A flooded thruster needs a fairing on the upstream end of its motor. It smooths the flow and covers the shaft end and the cable's exit.

Measured forward from the motor base's end face, on the axis:
- The base is 41 mm across. A centring lip, 36.4 mm outside, stands 1.5 mm proud.
- Two 1.7 mm pilot holes for 2.2 mm tapping screws lie 14 mm either side of the axis.
- A 10 mm collar turns up to 7.1 mm forward, and the 5 mm shaft ends at 10.5 mm.
- A 5.5 mm cable comes out 11 mm off the axis, a quarter turn from the screws. It bends outward on a 17 mm radius, and then runs straight out with its middle 13 mm forward. It is already in place, with its end fitting on, when this part goes on.

Water fills the inside, so there is no pressure difference. Expect knocks from debris and hands. 800 are needed each year.

With no pressure to carry, this is a thin shell that must be smooth and tough. At 800 a year I mould it in polycarbonate.

The outside starts flush at 41 mm and tapers over 44 mm to a blunt tip. The wall is 2.2 mm at the rim, which leaves a 36.6 mm bore that drops over the base's lip with 0.1 mm to spare all round.

The cable can't be threaded through a hole, because its end fitting is on. So a slot 6.2 mm wide at its closed end runs in from the rim, and the cone slides on over the cable. The slot is 14.5 mm deep. The cable's straight run reaches 15.75 mm forward, but only outside the cone: where it passes the wall, at most 18.8 mm off the axis, it is still bending and reaches about 13.5 mm, which leaves 1 mm. Its sides lean 4 degrees, so the mould's two halves can shut against each other there without rubbing.

The screws go in from the front, down 4.8 mm counterbores with slight draft. Each head seats on 3.5 mm of plastic that stands directly on the base, so tightening doesn't bend the shell.

CAD program (FreeCAD, mm):

```python
"""Nose cone. The base's end face is at z = -52, forward is -z, and the cable leaves toward +x."""

import math
import FreeCAD as App
import Part
from FreeCAD import Vector

ENDS = (-1, 1)  # the two screws, either side of the axis
CLEAR = {2: 2.4, 2.5: 2.9, 3: 3.4, 4: 4.5, 5: 5.5, 6: 6.6, 8: 8.2, 10: 10.2}  # clearance holes by screw size; the 2.2 tapping screws take that of 2

HUB_R, CONE_WALL = 20.5, 2.2
NOSE_TIP = -96
TIP_R = 1
BASE_END = -52
LIP_H = 1.5
LEAD_R = 11
LEAD_Z = -65
NOSE_SCREW_R = 14
NOSE_BORE_D = 4.8
NOSE_SEAT = BASE_END - 3.5
BOSS_WALL = 1.4
CABLE_SLOT_W, CABLE_SLOT_END, SHUT_OFF = 6.2, LEAD_Z - 1.5, 4  # the nose cone's slot, whose sides lean so that the mould's halves shut there without galling
DOWN = Vector(0, 0, -1)
DRAFT = math.tan(math.radians(0.7))


def ogive(radius, base, tip):
    """A pointed cone, which leaves its base with a little draft."""
    curve = Part.BezierCurve()
    curve.setPoles([
        Vector(radius, 0, base),
        Vector(radius - 0.5, 0, base + 0.45 * (tip - base)),
        Vector(0.58 * radius, 0, base + 0.92 * (tip - base)),
        Vector(TIP_R, 0, tip),
    ])
    rest = Part.makePolygon([Vector(TIP_R, 0, tip), Vector(0, 0, tip), Vector(0, 0, base), Vector(radius, 0, base)])
    section = Part.Face(Part.Wire([curve.toShape()] + rest.Edges))
    return section.revolve(Vector(0, 0, 0), Vector(0, 0, 1), 360)


def boss_outline(y, z, r):
    """A slot outline along y, 8 between the centres of its ends."""
    low, high = y - 4, y + 4
    return Part.Wire([
        Part.Arc(Vector(r, high, z), Vector(0, high + r, z), Vector(-r, high, z)).toShape(),
        Part.LineSegment(Vector(-r, high, z), Vector(-r, low, z)).toShape(),
        Part.Arc(Vector(-r, low, z), Vector(0, low - r, z), Vector(r, low, z)).toShape(),
        Part.LineSegment(Vector(r, low, z), Vector(r, high, z)).toShape(),
    ])


def boss(t):
    """A screw's boss, which widens toward the tip."""
    top, height = BASE_END - LIP_H - 0.1, BASE_END - NOSE_TIP
    y, r = t * (NOSE_SCREW_R + 4), NOSE_BORE_D / 2 + BOSS_WALL
    return Part.makeLoft([boss_outline(y, top, r), boss_outline(y, top - height, r + height * DRAFT)], True, True)


def cable_slot():
    half, mouth = CABLE_SLOT_W / 2, BASE_END + 1
    wide = half + (mouth - CABLE_SLOT_END) * math.tan(math.radians(SHUT_OFF))
    corners = [(wide, mouth), (half, CABLE_SLOT_END), (-half, CABLE_SLOT_END), (-wide, mouth), (wide, mouth)]
    profile = Part.Face(Part.makePolygon([Vector(LEAD_R, y, z) for y, z in corners]))
    slot = profile.extrude(Vector(HUB_R + 2 - LEAD_R, 0, 0))
    # the two long edges at the slot's closed end
    edges = [e for e in slot.Edges
             if abs(e.CenterOfMass.z - CABLE_SLOT_END) < 1e-4 and abs(e.CenterOfMass.y) > half / 2]
    return slot.makeFillet(half - 0.2, edges)


room = ogive(HUB_R - CONE_WALL, BASE_END, NOSE_TIP + 3.2)
for t in ENDS:
    room = room.cut(boss(t))
    room = room.cut(Part.makeCylinder(2.4, LIP_H + 0.1, Vector(0, t * NOSE_SCREW_R, BASE_END), DOWN))

cone = ogive(HUB_R, BASE_END, NOSE_TIP).cut(room).removeSplitter()
for t in ENDS:
    depth = NOSE_SEAT - NOSE_TIP
    bore = Part.makeCone(NOSE_BORE_D / 2, NOSE_BORE_D / 2 + depth * DRAFT, depth,
                         Vector(0, t * NOSE_SCREW_R, NOSE_SEAT), DOWN)
    cone = cone.cut(bore)
    hole = Part.makeCylinder(CLEAR[2] / 2, BASE_END - NOSE_TIP + 2, Vector(0, t * NOSE_SCREW_R, BASE_END + 1), DOWN)
    cone = cone.cut(hole)
cone = cone.cut(cable_slot())

result = cone.removeSplitter()
Part.show(result)
```
